The tool head of a palletizing robot hangs on the tip of its forearm and pivots there. The forearm's hub sits between two ears of the head, and this shaft joins them. It is fixed in the hub and turns in the ears.

Distances are from the hub's middle, the same on both sides unless stated:
- Hub: 62 mm each way, bore 72 mm.
- 32014 taper bearings, bore 70 mm: from 190 to 215 mm. Their inner rings push toward the hub.
- Lip seals for an 80 mm surface: from 176 to 186 mm.
- On the right, a loose sleeve, 80 mm outside and 70.1 mm inside, fills the space from hub to bearing.
- Fixed covers begin at 221 mm.

It goes in from the left with head and forearm already lined up, and must come out again. One bearing can see 15 kN as the arm moves. 60 a year.

Everything has to pass through from the left. Beyond the left bearing's 70.02 mm journal the diameters therefore step down to the right: an 80 mm collar, then a 72.02 mm seat in the hub, then a second 70.02 mm journal, which slides through the 72 mm bore without touching it. The seat is a light press fit, and the collar's shoulder stops the shaft against the hub.

The collar runs from 62 to 190 mm. It carries the left bearing's thrust into the hub and gives the left seal its running surface. The loose sleeve does both on the right.

At 15 kN, 140 mm from the hub's face, the journal bends with 15,000 × 140 / 33,700 = 62 MPa. That is modest for 42CrMo4, which also suits the fretting at press fits.

The shaft is 430 mm long and ends 6 mm short of each cover. An M16 thread in the right end and an M20 in the left draw it in and out. It is turned from both ends.

The part in CadQuery (millimetres):

```python
"""Wrist shaft."""

import cadquery as cq

LEAD_IN = 1  # chamfer of seats and shaft ends
PRESS = 0.04  # interference of pressed pins
PITCH = {16: 2, 20: 2.5}
TAP_DRILL = {16: 14, 20: 17.5}
BIG_TAPER_BORE, BIG_TAPER_WIDTH = 70, 25
SEAT_STEP = 2  # eyes and hubs are so much wider than the journals that pass through them
PIVOT_SPIGOT = 5
SHAFT_SEAT, SHAFT_COLLAR = BIG_TAPER_BORE + SEAT_STEP, 80
PIVOT_STACK = PIVOT_SPIGOT + BIG_TAPER_WIDTH
TIP_HALF = 62
WRIST_FACE = 220


def turned(profile):
    """A body of revolution about Z from (radius, z) corners."""
    return cq.Workplane("XZ").polyline(profile).close().revolve(360, (0, 0, 0), (0, 1, 0))


def blind_hole(d, depth):
    r, core, floor = d / 2, TAP_DRILL[d] / 2, -depth - 3 * PITCH[d]
    return turned([(0, 0.5), (r, 0.5), (r, -depth), (core, -depth), (core, floor), (0, floor - 0.6 * core)])


def pivot_shaft_profile(ear, hub):
    """A shaft from its left end to its right journal. It is drawn into a light press fit until its collar meets the hub; the journal passes the hub's bore untouched."""
    journal, seat, collar = (BIG_TAPER_BORE + PRESS / 2) / 2, (SHAFT_SEAT + PRESS / 2) / 2, SHAFT_COLLAR / 2
    end, back = ear - PIVOT_SPIGOT, PIVOT_STACK - ear
    return [
        (0, -end), (journal - LEAD_IN, -end), (journal, -end + LEAD_IN),
        (journal, back), (collar - LEAD_IN, back), (collar, back + LEAD_IN),
        (collar, -hub - 2), (collar - 0.5, -hub),
        (seat, -hub), (seat, hub - 8), (journal, hub - 1),
        (journal, end - LEAD_IN), (journal - LEAD_IN, end), (0, end),
    ]


shaft_end = WRIST_FACE - PIVOT_SPIGOT

# to draw it in and out
right_hole = blind_hole(16, 28).translate((0, 0, shaft_end))
left_hole = blind_hole(20, 32).rotate((0, 0, 0), (1, 0, 0), 180).translate((0, 0, -shaft_end))

result = turned(pivot_shaft_profile(WRIST_FACE, TIP_HALF)).cut(right_hole).cut(left_hole)
```
